A belt-driven table runs fore and aft over a deck. Its drive needs a fixed cover against falling screws, and fingers must be kept from the motor pulley. 400 covers a year.

Datum: deck top, drive's centre line, front edge of the base's top; s rearward, w sideways, h up.
- Three blocks, 105 wide, 30.5 high and 12 long, stand at s 29, 628 and 838. M3 threads: front block, in both sides at h 23; rear block, on top at w ±39.
- The carriage runs between the first two blocks. Inside it reaches w ±49 and h 28.7; its arms pass out sideways at h 4 to 16.
- Outside, the table's supports start at w ±57 and its underside is at h 36.
- Motor pulley: s 780. The belt's front pulley: s 78, 23 across its flanges.
- Free deck length: s 14 to 851.

The carriage has to come out at both sides, so the cover is a long inverted channel that touches only the fixed blocks. It is laser-cut and bent from 1.5 mm DC01 steel, then powder-coated.

- It is 108.5 mm wide and 32 mm high. That leaves 2.7 mm to the supports, 4 mm under the table and 1.8 mm over the carriage.
- Inside it is 105.5 mm wide, 0.5 mm more than the blocks. About 0.1 mm of powder on each inner face takes 0.2 mm of that and leaves 0.3 mm. At the blocks' own 105 mm it would be 0.2 mm too tight.
- The sides end at h 18, 2 mm above the arms. Their 14 mm depth stiffens the 600 mm between the first two blocks.
- Behind s 634 no arm passes, so the sides drop to 1 mm above the deck. With a rear flap they close off the pulley.
- The belt's front pulley is not closed off. The arms need the 18 mm under the sides, a finger fits through it, and the pulley begins 43 mm further in. Before the drive runs, the machine needs an interlocked guard or a light curtain that keeps hands away from the moving table. The lead engineer has to choose which.
- The front folds down on a 6 mm radius to 0.5 mm above the deck. The corners stay open, which saves welding.
- Four 3.4 mm holes match the blocks. The two in the sides take button-head screws, because the supports pass them: a 1.65 mm head leaves 1 mm, and a cap screw's 3 mm head would be struck.

CAD program (FreeCAD, mm):

```python
"""Y cover."""

import math
import FreeCAD as App
import Part
from FreeCAD import Vector

UP = Vector(0, 0, 1)
RIGHT = Vector(1, 0, 0)
REAR = Vector(0, 1, 0)
SIDES = (-1, 1)
CLEAR = {3: 3.4, 4: 4.5, 5: 5.5, 6: 6.6, 8: 9}
SHEET = 1.5
TRAVEL, OVERRUN = 400, 3
COVER_H = 32
SKIRT_H = 18
END_BLOCK_T = 12
COVER_SCREW_W = 39
SKIRT_SCREW_H = 23
BUMPER = (13, 13)
TABLE = (155, 136, 12)
Y_COVER_W, Y_COVER_S, Y_NOSE_R = 108.5, (15, 845), 6  # inside 0.5 wider than the blocks, of which powder takes 0.2
Y_FRONT_BLOCK = 29
Y_REAR_BLOCK = 838
Y_MIN = Y_FRONT_BLOCK + END_BLOCK_T / 2 + BUMPER[1] + OVERRUN + TABLE[0] / 2
Y_STOP_BLOCK = 2 * Y_MIN + TRAVEL - Y_FRONT_BLOCK


def block(xs, ys, zs):
    """A block between three pairs of planes."""
    size = [abs(b - a) for a, b in (xs, ys, zs)]
    return Part.makeBox(*size, Vector(min(xs), min(ys), min(zs)))


def drill(points, out, d, depth):
    """Cutters for holes from points on a face whose outward normal is out."""
    return [Part.makeCylinder(d / 2, depth, p, -out) for p in points]


def folded(corners, normal, t, radii=None):
    """The section of a bent sheet: its outside runs through corners and turns left about normal; radii are the outer ones."""
    sides = []
    ways = [(b - a).normalize() for a, b in zip(corners, corners[1:])]
    for inset in (0, t):
        edges, at = [], corners[0] + normal.cross(ways[0]) * inset
        for corner, a, b, r in zip(corners[1:], ways, ways[1:], radii or [2 * t] * (len(ways) - 1)):
            centre = corner - a * (r * math.tan(a.getAngle(b) / 2)) + normal.cross(a) * r
            arc = [centre - normal.cross(way) * (r - inset) for way in (a, (a + b).normalize(), b)]
            edges += [Part.LineSegment(at, arc[0]).toShape(), Part.Arc(*arc).toShape()]
            at = arc[2]
        end = corners[-1] + normal.cross(ways[-1]) * inset
        sides.append(edges + [Part.LineSegment(at, end).toShape()])
    first = Part.LineSegment(corners[0], corners[0] + normal.cross(ways[0]) * t).toShape()
    last = Part.LineSegment(corners[-1], corners[-1] + normal.cross(ways[-1]) * t).toShape()
    return Part.Face(Part.Wire(sides[0] + [last] + sides[1][::-1] + [first]))


def make_y_cover():
    half, (front, rear) = Y_COVER_W / 2, Y_COVER_S
    flat = half - 2 * SHEET - 0.75

    start = front + Y_NOSE_R + 0.75
    section = [(half, SKIRT_H), (half, COVER_H), (-half, COVER_H), (-half, SKIRT_H)]
    cover = folded([Vector(start, y, z) for y, z in section], RIGHT, SHEET).extrude(RIGHT * (rear - start))

    section = [(front + 20, COVER_H), (front, COVER_H), (front, 0.5)]
    nose = folded([Vector(x, flat, z) for x, z in section], -REAR, SHEET, [Y_NOSE_R])
    parts = [nose.extrude(REAR * (-2 * flat))]  # open corners
    parts.append(block((front, front + SHEET), (-half, half), (0.5, COVER_H - Y_NOSE_R - 0.75)))

    end = rear + 2 * SHEET + 0.75  # behind the saddle's run it comes down to the deck on three sides and guards the motor pulley
    section = [(end, 1), (end, COVER_H), (rear - 20, COVER_H)]
    tail = folded([Vector(x, flat, z) for x, z in section], -REAR, SHEET)
    parts.append(tail.extrude(REAR * (-2 * flat)))

    holes = drill([Vector(Y_REAR_BLOCK, s * COVER_SCREW_W, COVER_H) for s in SIDES], UP, CLEAR[3], SHEET)
    for s in SIDES:
        parts.append(block((Y_STOP_BLOCK + END_BLOCK_T / 2, rear), (s * half, s * (half - SHEET)), (1, SKIRT_H)))
        holes += drill([Vector(Y_FRONT_BLOCK, s * half, SKIRT_SCREW_H)], REAR * s, CLEAR[3], SHEET)
    return cover.multiFuse(parts).removeSplitter().cut(holes)


result = make_y_cover()
Part.show(result)
```
